- Floor of a portable bench analyzer of 3.7 kg, which stands on four feet.
- Datum: lower front left corner; x right, y rearward, z up, in mm.
- Front plate bears at y 0 and rear plate at y 149, each with M4 screws at x 6.5 and 120.5, z 6.5.
- Side panels stand on it, flush with x 0 and x 127. Their corners are cut back 1.5 up to z 13, and 3.4 up to z 4.2.
- One M3 screw per foot passes up into nuts in the side panels: x 15.5 and 111.5, y 16.5 and 141.5.
- A 64 x 40 circuit board stands on four pressed-in M3 posts at x 32 and 88, y 106.5 and 138.5.
- Cooling air for 50 W of electronics enters from below.
- Indoors, with occasional drips of dilute acid.
- 60 a year.

Two plates must be screwed to a floor that is otherwise flat, so this is a shallow U: 1.2 mm steel, laser-cut, with one flange bent up at the front and one at the rear, then painted. The flanges' outer faces are 149 mm apart.

M4 has a pitch of 0.7 mm, so 1.2 mm of sheet would hold less than two turns. Pressed-in nuts take the screws instead, in 5.4 mm holes. These start only 1.4 mm from the end of the bend, so they are drilled after bending. The 12.5 mm flange leaves 3.3 mm of steel above them and stays under the 13 mm limit.

The foot holes are plain, 3.4 mm, because their nuts sit in the side panels. The board's posts press into 4.2 mm holes. Five slots of 60 x 3 mm let in air through about 890 mm², ahead of the circuit board.

CAD program (CadQuery, mm):

```python
"""Base. The solid's origin is the middle of its underside, with x rearward, y to the left and z up.
PANEL_SPOTS, BASE_VENT_AT and POWER_BOARD_AT are given as x to the right and y rearward, with y from the front plate's outer face, 1.5 ahead of the brief's datum."""

import cadquery as cq

UP = (0, 0, 1)
RIGHT = (1, 0, 0)
AFT = (0, 1, 0)
CLEAR = {2: 2.4, 2.5: 2.9, 3: 3.4}
CLINCH_HOLE = {2.5: 4.2, 3: 4.2, 4: 5.4}


def corners(x, y):
    return [(i * x, j * y) for i in (-1, 1) for j in (-1, 1)]


WIDTH = 127
DEPTH = 152
FOOT_H = 9
PLATE_T = 1.5
SHEET_T = 1.2
BODY_DEPTH = DEPTH - 2 * PLATE_T
LID_LEG = 12.5
CORNER_IN = 6.5
PANEL_SPOTS = [(WIDTH / 2 + x, y) for x in (-48, 48) for y in (18, 143)]  # foot screws
VENT_L, VENT_W, VENT_PITCH, VENTS = 60, 3, 7, 5
BASE_VENT_AT = (WIDTH / 2, 60)
POWER_BOARD_HOLES = corners(28, 16)
POWER_BOARD_AT = (60, 124)
BASE = cq.Plane(origin=(WIDTH / 2, DEPTH / 2, FOOT_H), xDir=AFT, normal=UP)
POWER = cq.Plane(origin=(*POWER_BOARD_AT, FOOT_H), xDir=RIGHT, normal=UP)


def on(plane, point):
    """Where a point of the product lies on a panel."""
    return plane.toLocalCoords(cq.Vector(point)).toTuple()[:2]


def at(plane, *point):
    return plane.toWorldCoords(point)


def pierce(spots, d, thickness):
    return cq.Workplane("XY").pushPoints(spots).circle(d / 2).extrude(thickness)


def channel(width, leg, t, length):
    """A U of sheet, its web on z = 0."""
    inside = (
        cq.Workplane("XY", origin=(0, 0, t))
        .box(width - 2 * t, length, leg, centered=(True, True, False))
        .edges("|Y and <Z")
        .fillet(t)
    )
    return (
        cq.Workplane("XY")
        .box(width, length, leg, centered=(True, True, False))
        .edges("|Y and <Z")
        .fillet(2 * t)
        .cut(inside)
    )


BASE_HOLES = [
    ([on(BASE, p) for p in PANEL_SPOTS], CLEAR[3]),
    ([on(BASE, at(POWER, *p)) for p in POWER_BOARD_HOLES], CLINCH_HOLE[3]),
]
LEG_NUTS = [(y, CORNER_IN) for y in (CORNER_IN - WIDTH / 2, WIDTH / 2 - CORNER_IN)]

base = channel(BODY_DEPTH, LID_LEG, SHEET_T, WIDTH)
for spots, d in BASE_HOLES:
    base = base.cut(pierce(spots, d, SHEET_T))

leg_holes = (
    cq.Workplane("YZ")
    .pushPoints(LEG_NUTS)
    .circle(CLINCH_HOLE[4] / 2)
    .extrude(BODY_DEPTH / 2, both=True)
)
vents = (
    cq.Workplane("XY")
    .center(*on(BASE, BASE_VENT_AT))
    .rarray(VENT_PITCH, 1, VENTS, 1)
    .slot2D(VENT_L, VENT_W, 90)
    .extrude(SHEET_T)
)

result = base.cut(leg_holes).cut(vents)
```
